A microscope is focused on a 60 degree dovetail slide. One flank of the groove is set back, and this part fills the gap, so that play can be taken up and wear made good.

- Groove: 33 mm long and 6 mm deep, but the flank that is set back runs on 5 mm further towards the front; the gap between slide and groove is 2.79 mm, measured square to the flank
- Slide: anodised aluminium, greased, travelling 35 mm
- Three M3 set screws with flat points press on the part, 4.5, 16.5 and 28.5 mm from one end. They run parallel to the groove's floor, 4 mm from it, so they meet the flank at 60 degrees.
- The microscope, 14 N, hangs 72 mm in front of the slide
- The part must not creep along the groove as the slide moves

A hundred a year are needed.

Brass runs well on greased anodising and wears before the slide does, and this is the cheaper part to replace. I mill the gib from flat C360 bar, 33 x 6.5 x 2.5 mm. At 2.5 mm it leaves 0.29 mm in the gap for adjustment.

The microscope's overhang makes about 1 N m, or some 45 N at each end of the groove. Spread over half the gib's face that is about 0.4 MPa, so grease and brass are not troubled.

The screws come in at a slant, and on a plain face their points would skid and push the gib out of line. Each therefore stands in a dimple 3.1 mm across, sunk in line with the screw on an angle plate, so that its floor is square to the point. The dimples also stop the gib from creeping, and no pin is needed. About 1.6 mm of brass is left under the middle of each.

CAD program (build123d, mm):

```python
"""Gib. The points of its screws stand in flat dimples, which keep it in place. The slide runs on its face x = 0, and the end from which the screws are counted is z = -22."""

from build123d import *

RIGHT = (1, 0, 0)
CUT = Mode.SUBTRACT
FOCUS_Z = (-22, 11)
DOVETAIL_Y = (-59, -65)
DOVETAIL_WAIST = 7.5
DOVETAIL_ANGLE = 60
DOVETAIL_PLAY = 0.02
GIB_W = 6.5
GIB_T = 2.5
GIB_DIMPLE = 3.1
GIB_SCREW_AT = (10.5, -63)
GIB_SCREW_Z = (-17.5, -5.5, 6.5)


def aim(at, way):
    """The place whose z axis points along way."""
    return Plane(Vector(at), z_dir=Vector(way)).location


def block(x, y, z, mode=Mode.ADD):
    """A box between two values on each axis."""
    with Locations((min(x), min(y), min(z))):
        Box(abs(x[1] - x[0]), abs(y[1] - y[0]), abs(z[1] - z[0]), align=Align.MIN, mode=mode)


def boss(d, at, way, length, mode=Mode.ADD):
    with Locations(aim(at, way)):
        Cylinder(d / 2, length, align=(Align.CENTER, Align.CENTER, Align.MIN), mode=mode)


def drill(d, at, way, depth):
    boss(d, at, way, depth, CUT)


GIB = Location((DOVETAIL_WAIST + DOVETAIL_PLAY, DOVETAIL_Y[1], 0), (0, 0, DOVETAIL_ANGLE - 90))  # the gib's place in the piece that has the groove: y up the right flank, x into that piece

with BuildPart() as gib:
    block((0, GIB_T), (0, GIB_W), FOCUS_Z)
    with Locations(GIB.inverse()):
        for z in GIB_SCREW_Z:
            drill(GIB_DIMPLE, (*GIB_SCREW_AT, z), RIGHT, GIB_W)

result = gib.part
```
